What we need here is the rod that turns crank motion into blade motion in a hand-operated disconnector. It joins a 6 mm crank pin to an 11.5 mm bush on the crossbar, 90.3 mm away.

Take the pin as datum and the line to the bush as axis. The crank swings the pin at 25 mm radius round a 12 mm shaft. With the switch closed, the shaft's centre lies 24.5 mm along that axis and 4.7 mm above it, so a straight rod would run into it. On the way the pin passes 8 mm from the mounting panel.

At the pin the part runs in a fork 3.2 mm wide, at the bush between shoulders 3 mm apart.

Normal force is about 270 N. If an outer pole jams in mid-travel, a 150 N pull on the handle puts 1,570 N in one link, which must not bend it. At 250 N it is 2,610 N, and there I accept a bent link. Make 10,000 a year.

Since the shaft stands in the straight path, the link hooks over it. The throat clears the shaft by about 2 mm with the switch closed.

The hook makes bending the governing load. Over the shaft the section is 2.5 x 17.5 mm, and its centre is 21.2 mm off the line of force. At 1,570 N the stress is 1,570 x (1/43.8 + 21.2/128) = 296 MPa. S355 stays below yield; S235 would bend. At 2,610 N it reaches 493 MPa and bends, as accepted.

The fork and the shoulders leave room for 2.5 mm plate with a little play. A flat profile of this kind is pierced and blanked in one die, then zinc plated.

The holes are 6.2 mm for the pin and 11.7 mm for the bush. Round the bush at least 2.6 mm of steel remains, about one thickness, so the die can punch it cleanly. The pin end reaches only 6 mm behind the pin, which keeps it 2 mm off the panel.

CAD program (OpenSCAD, mm):

```openscad
// Link. x runs forward from the mounting panel and y up from the level of the shaft's centre.
// The datum pin is at (PIN_F, PIN_H), and the axis runs from there to the bush at (HINGE_F, 0).

$fn = 180;

SHAFT_F = 33;
HINGE_F = 100;
BUSH_HOLE = 11.7;
CRANK_R = 25;
CRANK_AT = 155;  // the crank's angle as drawn; with the switch closed it stands at 195, 15 degrees past dead centre
PIN_HOLE = 6.2;
PIN_F = SHAFT_F + CRANK_R * cos(CRANK_AT);
PIN_H = CRANK_R * sin(CRANK_AT);
LINK_T = 2.5;
LINK_THROAT = [[2.5, 4, 6.5], [17.5, 4, 6.5], [26, 20.5, 7], [41, 20.5, 7], [47, 4, 7]];  // hooks over the shaft to the pin
LINK_HOOK = concat(LINK_THROAT, [[108.5, -11, 8], [108.5, 6, 8], [41, 38, 30], [11, 38, 20]]);
LINK_HOLES = [[HINGE_F, 0, BUSH_HOLE], [PIN_F, PIN_H, PIN_HOLE]];

eps = 0.01;

function xy(c) = [c[0], c[1]];
function unit(v) = v / norm(v);

// The arc that rounds corner c, between its neighbours before and after.
function corner_arc(before, c, after) =
    let (
        r = c[2],
        a = unit(xy(before) - xy(c)),
        b = unit(xy(after) - xy(c)),
        half = acos(a * b) / 2,
        centre = xy(c) + unit(a + b) * r / sin(half),
        start = xy(c) + a * r / tan(half) - centre,
        from = atan2(start[1], start[0]),
        turn = sign(a[1] * b[0] - a[0] * b[1]) * (180 - 2 * half),
        steps = ceil($fn * abs(turn) / 360)
    )
    [for (i = [0 : steps])
        centre + r * [cos(from + turn * i / steps), sin(from + turn * i / steps)]];

// A flat shape from its rounded corners (u, v, radius).
module outline(corners) {
    n = len(corners);
    polygon([for (i = [0 : n - 1])
        each corner_arc(corners[(i + n - 1) % n], corners[i], corners[(i + 1) % n])]);
}

// A plate centred on z = 0, with its holes (u, v, diameter).
module piece(corners, holes, thickness) {
    difference() {
        linear_extrude(height = thickness, center = true)
            outline(corners);
        for (h = holes)
            translate([h[0], h[1], 0])
                cylinder(d = h[2], h = thickness + 2 * eps, center = true);
    }
}

piece(LINK_HOOK, LINK_HOLES, LINK_T);
```
